One small hand screw serves five places on a telescope: three aim the finder and two clamp sockets. All use M3 inserts 4 mm long.

Distances are from each socket's axis. In the tightest place the clamped barrel's surface is at 15.8 mm, the insert lies from 16 to 20 mm, the plastic round it ends at 20.3 mm, and a round hole 6.5 mm across leads through a plastic rim that reaches from 24.7 to about 27 mm. The finder's tube is at 15 mm and its inserts end at 22.4 mm.

The end presses directly on plastic or anodised aluminium, and must not cut it. Fingers give about 0.05 N m, or 80 N of push. It has to turn easily with cold hands, without a tool, and not rust in dew. Total need: 250,000 a year.

At 250,000 a year this is a cold-heading job: the shank is extruded and the head upset from steel wire, then thread and knurl are rolled. Nickel-chrome plating keeps off rust.

The hole in the rim sets the head at 5.5 mm across, which leaves 0.5 mm all round. So slim a head needs height for grip, and 7.5 mm leaves more than 6 mm standing outside the rim. Turning it with 0.05 N m takes 18 N at the head's surface, and a smooth one would be too slippery for that in cold hands. So it has a straight knurl: 35 grooves 0.2 mm deep, at 0.5 mm pitch, and 5.5 mm across the crests.

The shank is 10 mm long. With its end on the barrel, the head's underside is at 25.8 mm, 5.5 mm above the plastic round the insert, so it tightens before it bottoms. In the finder it stands 2.6 mm clear of the insert, which is travel for aiming.

The end is a flat 2.2 mm across with a chamfer. On a round barrel it touches along a line 2.2 mm long, at 80 / 2.2 = 36 N/mm. That peaks at about 45 MPa on ABS and 210 MPa on aluminium, where denting starts near 70 and 300 MPa, so it presses without cutting, though the ends of the line may leave a faint mark. The chamfer finds the insert easily. The last 0.7 mm below the head is plain and reduced, where the rolled thread runs out.

The model, in CadQuery:

```python
"""Thumb screw."""

import cadquery as cq

THUMB_D, THUMB_HEAD, THUMB_L = 5.5, 7.5, 10
KNURL, KNURL_DEEP = 35, 0.2  # grooves round the head, at 0.5 mm pitch

# A section of (r, z) corners, revolved about z.
result = (
    cq.Workplane("XZ")
    .moveTo(0, 0)
    .lineTo(1.1, 0)
    .lineTo(1.5, 0.4)
    .lineTo(1.5, THUMB_L - 0.7)
    .lineTo(1.34, THUMB_L - 0.7)
    .lineTo(1.34, THUMB_L)
    .lineTo(THUMB_D / 2 - 0.4, THUMB_L)
    .tangentArcPoint((0.4, 0.4), relative=True)
    .lineTo(THUMB_D / 2, THUMB_L + THUMB_HEAD - 0.5)
    .tangentArcPoint((-0.5, 0.5), relative=True)
    .lineTo(0, THUMB_L + THUMB_HEAD)
    .close()
    .revolve(360, (0, 0, 0), (0, 1, 0))
    # The knurl: squares on the head's edge, each with a corner inward, cut 90 degree grooves
    .faces(">Z")
    .workplane()
    .polarArray(THUMB_D / 2, 90, 360, KNURL)
    .polygon(4, 2 * KNURL_DEEP)
    .cutBlind(-THUMB_HEAD)
)
```
